Sixteen of these are needed a year, to fair the fixed hub of a small ducted thruster that runs under water in both directions.

Datum: the hub's flat end face, on the shaft's axis.

- The hub is 32 mm across. It has two 1.9 mm pilot holes, 11 mm either side of the axis, for 2.2 mm tapping screws, 9.5 mm long; the hub is 7.5 mm thick there.
- A collar 10 mm across spins on the shaft, up to 5.9 mm above the face. The 4 mm shaft ends at 6.5 mm. Nothing may touch them.
- A cable cup stands on the face, 10 mm high: a 90° sector from radius 7.2 to 16 mm, a quarter turn from the screws.
- A guard lies 10.5 mm above the face.
- The space round the collar must be open to the water.
- No moulds.

Water meets this part in one direction and leaves it in the other, so it needs a smooth round form but carries almost no load. PETG, printed solid with the point up, does that without a mould.

It starts with a 2 mm straight skirt, 32 mm across like the hub, then follows a half ellipse to a height of 9.8 mm, 0.7 mm under the guard.

The collar's room is 11.2 mm across and 6.5 mm high, which leaves 0.6 mm round and above the collar. Its roof closes at 45°, so it prints without support, and ends in a 7 mm hole at the point that opens the room to the water.

The cable cup's sector is cut out with 0.4 mm of play. The two screw heads sink into 5 mm counterbores and bear on 3 mm of material, so that 6.5 mm of thread reaches the hub.

The model, in build123d:

```python
"""Nose cone."""

import math
from build123d import *

CLEAR = {2.2: 2.6, 2.5: 2.7, 2.9: 3.2, 3: 3.4, 4: 4.5, 4.2: 4.5, 5: 5.5}
PORT, STARBOARD = -1, 1
SIDES = (PORT, STARBOARD)
HUB_D = 32
PRINT_PLAY = 0.4
POT_ANGLE = 45
NOSE_H, NOSE_SEAT, NOSE_SCREW_R, COLLAR_ROOM, COLLAR_ROOM_H, NOSE_VENT = 10, 3, 11, 11.2, 6.5, 7
CONE_SKIRT = 2
STEM_HEAD_D = 14
POT_IN = (STEM_HEAD_D + PRINT_PLAY) / 2


def half_section(*points):
    """A closed outline of (radius, z) points, ready to revolve about Z."""
    with BuildSketch(Plane.XZ) as section:
        with BuildLine():
            Polyline(*points, close=True)
        make_face()
    return section.sketch


NOSE_HOLES = [(0, s * NOSE_SCREW_R) for s in SIDES]


def pot_outline(inset, z):
    """The splice cup in plan, a sector of the hub toward +x, made smaller all round by inset."""
    apex, flank = inset / math.sin(math.radians(POT_ANGLE)), HUB_D * math.tan(math.radians(POT_ANGLE))
    with BuildSketch(Plane.XY.offset(z)) as outline:
        Circle(HUB_D / 2 - inset)
        Circle(POT_IN + inset, mode=Mode.SUBTRACT)
        Polygon((apex, 0), (apex + HUB_D, -flank), (apex + HUB_D, flank), align=None, mode=Mode.INTERSECT)
    return outline.sketch


def cone(height):
    with BuildPart() as fairing:
        with BuildSketch(Plane.XZ):
            with Locations((0, CONE_SKIRT)):
                Ellipse(HUB_D / 2, height - CONE_SKIRT)
            Rectangle(HUB_D / 2, height, align=Align.MIN, mode=Mode.INTERSECT)
            Rectangle(HUB_D / 2, CONE_SKIRT, align=Align.MIN)
        revolve(axis=Axis.Z)
    return fairing.part


with BuildPart() as nose:
    add(cone(NOSE_H))
    room = COLLAR_ROOM / 2
    revolve(half_section((0, 0), (room, 0), (room, COLLAR_ROOM_H), (0, COLLAR_ROOM_H + room)), Axis.Z, mode=Mode.SUBTRACT)
    extrude(pot_outline(-PRINT_PLAY, 0), NOSE_H, mode=Mode.SUBTRACT)
    Hole(NOSE_VENT / 2)
    with Locations(*((x, y, NOSE_H) for x, y in NOSE_HOLES)):
        CounterBoreHole(CLEAR[2.2] / 2, 2.5, NOSE_H - NOSE_SEAT)

result = nose.part
```
